A welded trestle carries a robot track. It has two parallel beams at floor level and two more 766 mm above them, centre to centre. All are 180 mm square tubes with corners rounded to a radius of 12, and the facing sides of each pair are 940 apart. Design the cross member that holds a pair at this distance, level with the beams' centreline and in line with the 180 wide legs. A swinging arm pushes the upper beams sideways with up to 8 kN, which one frame of two legs and two cross members must bear alone. The trestle stands indoors and is painted after welding; 960 cross members are needed a year.

The two legs share 8 kN, and each bends about its mid-height, so a corner of the frame sees 4 kN x 383 mm = 1.5 kNm. A hollow section of S235, 180 x 150 x 6, has a modulus of about 178 cm³ with its rounded corners, and takes that with some 8.6 MPa. Stiffness and easy welding matter more than strength.

The 180 side lies along the track and matches the legs. The height is 150 because a beam's side is flat over only 180 - 2 x 12 = 156. The whole end then meets flat metal, and the weld never has to fill the gap at a rounded corner. Half of the cross members stand flush with the beams' sawn ends, where the trestle's sections butt together. A fillet has no room on that side, so the seam there is welded flat and ground flush.

Both ends are plain square saw cuts, 940 apart. The welds close the tube, so an 8 mm hole at mid-length lets the hot air out. It is in the underside, where no dirt falls in.

The part in CadQuery (millimetres):

```python
"""Tie. z runs across the track from beam to beam, x along the track and y upward; the origin is the tie's middle."""

import cadquery as cq


def tube(w, h, wall, length):
    """Hollow section EN 10219 along z, about the origin."""
    bore = cq.Workplane("XY").box(w - 2 * wall, h - 2 * wall, length).edges("|Z").fillet(wall)
    return cq.Workplane("XY").box(w, h, length).edges("|Z").fillet(2 * wall).cut(bore)


POST, POST_WALL, POST_X = 180, 6, 560

tie = tube(POST, POST - 30, POST_WALL, 2 * POST_X - POST)
tie = tie.faces("<Y").workplane(origin=(0, 0, 0)).hole(8, POST_WALL)  # weld vent

result = tie
```
